- Ties both ends of a 6 mm wide, 2 mm pitch toothed belt to a sliding head.
- Datum: the belt's pitch line, midway between its ends; x along the belt, y to the rear, z up. The belt's back faces up, 0.38 mm above the pitch line.
- The belt runs inside a beam's groove. The mouth is 6.2 mm wide, centred on y = 0, and the beam's top is at z = 3.6.
- Head plate: rear face at y = −13, with M3 threads at x = ±9, z = 12.6.
- Room: x ±37, y up to 10, z up to 21.
- Pull: up to 86 N at either end, reversing.
- It must slide along the groove without touching.
- The belt must be replaceable by hand.
- One per machine, 300 a year.

The belt lies below the beam's top, so the anchor has to reach down for it. Two feet, 5.4 mm deep, enter the 6.2 mm groove with 0.4 mm clear on each side. The body rides 0.6 mm above the beam.

Each belt end turns up round a 3 mm radius on its foot and into a narrow slot with six tooth gaps. At 86 N each tooth carries about 14 N, before the bend's friction helps. The slots are open at the rear and closed at the front, so a belt end is pushed in sideways and needs no clamp screw.

Two 3.4 mm holes run through the 17 mm deep body to the head plate's threads.

The slots are under 0.8 mm wide with teeth inside, which would be slow to mill. PA12 powder printing forms them directly, and 300 a year doesn't justify a mould.

The model, in FreeCAD:

```python
"""Belt anchor. Two feet reach into the beam's top groove; the belt's ends turn up round them into toothed slots. Origin on the belt's pitch line."""

import math
import FreeCAD as App
import Part
from FreeCAD import Vector

THICK = 3.04
CLEAR = {2: 2.4, 3: 3.4, 4: 4.5, 5: 5.5}
BELT_R = 20 / math.pi
BELT_BACK = 0.38
BELT_LAND = 0.25
WHEEL_HUB = 11
UPRIGHT_YS = (10, 30)
BEAM_Z = 436
POST_GAP = 3
POST_Y = -POST_GAP - THICK
BEAM_Y = POST_Y - THICK - 10
BELT_Z = BEAM_Z + 10
SHORT_SPACER = POST_GAP + UPRIGHT_YS[0] - WHEEL_HUB / 2
HEAD_PLATE_Y = BEAM_Y - WHEEL_HUB / 2 - SHORT_SPACER
ANCHOR_SCREWS, ANCHOR_HALF, ANCHOR_BACK, ANCHOR_TOP, ANCHOR_FOOT, ANCHOR_SLOT, ANCHOR_TEETH = (9, 465), 14, 4, 470, 5.4, 3.6, 6
FRONT = Vector(0, -1, 0)
BACK = Vector(0, 1, 0)


def pair(x, y):
    return [(-x, y), (x, y)]


def both_sides(shape):
    return [shape, shape.mirror(Vector(0, 0, 0), Vector(1, 0, 0))]


ANCHOR_HIGH, ANCHOR_ROOF, ANCHOR_BEND = ANCHOR_TOP - BELT_Z - BELT_R, BEAM_Z + 20.6 - BELT_Z - BELT_R, 3


def anchor_foot():
    """The right foot, its inner lower edge rounded for the belt."""
    x, z, y = ANCHOR_SLOT + ANCHOR_BEND, BELT_BACK + ANCHOR_BEND, -ANCHOR_FOOT / 2
    top = BELT_BACK + ANCHOR_ROOF
    mid = ANCHOR_BEND * math.sqrt(0.5)
    start, end = Vector(x, y, BELT_BACK), Vector(ANCHOR_SLOT, y, z)
    sides = Part.makePolygon([
        start,
        Vector(ANCHOR_HALF, y, BELT_BACK),
        Vector(ANCHOR_HALF, y, top),
        Vector(ANCHOR_SLOT, y, top),
        end,
    ])
    bend = Part.Arc(end, Vector(x - mid, y, z - mid), start).toShape()
    return Part.Face(Part.Wire(sides.Edges + [bend])).extrude(BACK * ANCHOR_FOOT)


def belt_end(play):
    """The slot for the X belt's right end: up from the foot, teeth inward."""
    thick = BELT_BACK + BELT_LAND + play
    inner = ANCHOR_SLOT - thick
    half = (1 + play) / 2
    side = [(ANCHOR_SLOT, ANCHOR_HIGH), (ANCHOR_SLOT, BELT_BACK), (inner, BELT_BACK)]
    for k in reversed(range(ANCHOR_TEETH)):
        z = ANCHOR_HIGH - 2 * k - 1.5
        side += [(inner, z - half), (inner - 0.75, z - half), (inner - 0.75, z + half), (inner, z + half)]
    side += [(inner, ANCHOR_HIGH), side[0]]
    face = Part.Face(Part.makePolygon([Vector(x, ANCHOR_BACK, z) for x, z in side]))
    return face.extrude(FRONT * (ANCHOR_BACK + 3.2))


depth = ANCHOR_BACK + BEAM_Y - HEAD_PLATE_Y
anchor = Part.makeBox(2 * ANCHOR_HALF, depth, ANCHOR_HIGH - ANCHOR_ROOF, Vector(-ANCHOR_HALF, ANCHOR_BACK - depth, ANCHOR_ROOF))
anchor = anchor.multiFuse(both_sides(anchor_foot())).removeSplitter()
for slot in both_sides(belt_end(0.15)):
    anchor = anchor.cut(slot)
for x, z in pair(*ANCHOR_SCREWS):
    anchor = anchor.cut(Part.makeCylinder(CLEAR[3] / 2, 18, Vector(x, ANCHOR_BACK, z - BELT_Z - BELT_R), FRONT))

result = anchor.removeSplitter()
Part.show(result)
```
